- Carries the head of a bicycle hanger, and lets it turn and draw out of the arm.
- Datum: the back face of the head plate, a steel plate that this part is joined to.
- At home, a guide bush starts 6 mm behind the datum and is 63 mm long, with a 19.3 mm bore. A spacer behind the head plate meets it there, and keeps the head from going further in.
- A collar clamps the bush on the tube, from 6.5 to 17.5 mm behind the datum at home, and holds the head at the reach and turn that the user sets.
- A fixed upright pin, 5 mm in diameter, crosses the bush 61 mm behind the datum at home. It must limit the travel to 40 mm out from home and the turn to between 15 and 25° each way, and keep the head from coming out.
- Two M4 screws come through the head plate by 0.6 mm, 8 mm above and below the axis.
- Load: 196 N, up to 66 mm in front of the datum, at any reach; 27 N m of twist.
- Indoors; 20,000 a year.

To stay in the whole bush at full reach, the tube must be 6 + 63 + 40 = 109 mm long. Stock S355 tube, 19.05 × 2 mm, runs in the 19.3 mm bore with room for thin paint, and welds to the head plate.

The fixed pin crosses two slots, above and below. Their width of 11.1 mm lets the tube turn 20.5° each way, and their overall length of 48 mm gives the 40 mm of travel, with 3 mm left in front of the pin at home, so that the full turn is free there. In the last 3 mm the slots' round ends close on the pin and take the turn away; I accept that.

The slots cost strength, since they remove the top and bottom of the section. At full reach the moment where they begin is at most 196 × 0.121 = 24 N m, which gives about 200 MPa at most, below the yield of 355. The clamp must take the twist, so it has to be tight before a bicycle is hung. Even at full reach it grips 9 mm of whole tube ahead of the slots, where 27 N m gives about 30 MPa of shear.

At the welded end, two notches 6.35 mm wide and 3.5 mm deep clear the screws' tips. They are milled in the same set-up as the slots, so they can also set the tube square in the welding jig.

The model, in CadQuery:

```python
"""Inner tube. Its origin is at the end that is welded."""

import cadquery as cq

ARM_MOUTH = 248
NECK_END = 15
BUSH_L = 48
HEAD_T = 4
SPACER_L = 10
TUBE_D, TUBE_WALL, NOTCH_W, NOTCH_L = 19.05, 2, 6.35, 3.5
REACH, TUBE_SLOT = 40, 11.113  # the stop pin crosses two slots in the inner tube: their length is the reach, their width the tilt
STOP_D = 5
STOP_BEHIND = 40
HEAD_X = ARM_MOUTH + NECK_END + SPACER_L
TUBE_X, STOP_X = HEAD_X - HEAD_T, ARM_MOUTH - STOP_BEHIND
TUBE_L = TUBE_X - ARM_MOUTH + BUSH_L + REACH
SLOT_X, SLOT_L = STOP_X - TUBE_X, REACH - (TUBE_SLOT - STOP_D) / 2

tube = (
    cq.Workplane("YZ")
    .circle(TUBE_D / 2)
    .circle(TUBE_D / 2 - TUBE_WALL)
    .extrude(-TUBE_L)
)
slots = (
    cq.Workplane("XY")
    .pushPoints([(SLOT_X - SLOT_L / 2, 0)])
    .slot2D(SLOT_L + TUBE_SLOT, TUBE_SLOT)
    .extrude(TUBE_D, both=True)
)
# notches that clear the screws, and set the tube in the welding jig
notches = cq.Workplane("XY").slot2D(2 * NOTCH_L, NOTCH_W).extrude(TUBE_D, both=True)

result = tube.cut(slots).cut(notches)
```
